- Weight at the foot of a small boat's keel; it keeps the centre of mass low. At least 2.5 kg.
- It hangs on a tube of 20 mm outside diameter, whose lower end is the datum. The tube enters it by 45 mm and is bedded in adhesive.
- An M6 × 40 bolt with a locknut 7 mm high crosses both, 32 mm above the datum.
- Nothing may reach more than 50 mm below the datum, to save draught.
- Water that gets into the tube must run out.
- It meets ropes, weed and the slipway, in salt water.
- Yearly need: 100.

Steel packs the weight into a small body without the handling rules of lead, and a round shape needs only a lathe and one cross hole. At 100 a year a casting pattern gains little.

The body is 90 mm in diameter and 62 mm high. With its neck it weighs about 2.9 kg and ends 43 mm below the tube. Both rims have a 16 mm radius, so ropes and weed slide off. The drain opens in the flat underside, where a plain hole would meet the slipway with a sharp edge, so its lower mouth has a 1 mm chamfer.

A 32 mm neck rises 26 mm above the body and takes the bolt. Neck and nut add up to 39 mm, within the 40 mm screw. The socket is 20.5 mm wide and 45 mm deep, which leaves room for adhesive and a 5.75 mm wall. A 10 mm hole goes on through the bottom as the drain. S235 rusts, so it is galvanised and then powder coated. Zinc takes about 0.1 mm of the socket's 0.25 mm gap on each side, and powder would take as much again, so the socket is plugged while the powder goes on; 0.15 mm a side is left for the adhesive.

The part in CadQuery (millimetres):

```python
"""Keel ballast. z = 0 is its underside; the tube's lower end, the datum, lies at z = 43."""

import cadquery as cq

CLEAR = {3: 3.4, 4: 4.5, 5: 5.5, 6: 6.6, 8: 9}  # ISO 273 clearance holes
LEAD_IN = 0.4  # chamfer at the mouth of a bore
NECK_D = 32
NECK_H = 26
BALLAST_D, BALLAST_H, BALLAST_R, DRAIN_D = 90, 62, 16, 10
DRAIN_EDGE = 1  # chamfer at the drain's lower mouth, which meets the slipway
TUBE_HOLE = 20.5
KEEL_SOCKET = 45
KEEL_BOLT = 13


top = BALLAST_H + NECK_H
neck = cq.Workplane("XY").circle(NECK_D / 2).extrude(top).faces(">Z").edges().chamfer(1)
bolt_hole = (
    cq.Workplane("XZ", origin=(0, 0, top - KEEL_BOLT))
    .circle(CLEAR[6] / 2)
    .extrude(NECK_D, both=True)
)

ballast = (
    cq.Workplane("XY")
    .circle(BALLAST_D / 2)
    .extrude(BALLAST_H)
    .edges("%CIRCLE")
    .fillet(BALLAST_R)
    .union(neck)
    .faces(">Z")
    .workplane(origin=(0, 0, top))
    .cskHole(TUBE_HOLE, TUBE_HOLE + 2 * LEAD_IN, 90, depth=KEEL_SOCKET)
    .faces("<Z")
    .workplane(origin=(0, 0, 0))
    .cskHole(DRAIN_D, DRAIN_D + 2 * DRAIN_EDGE, 90)
    .cut(bolt_hole)
)

result = ballast
```
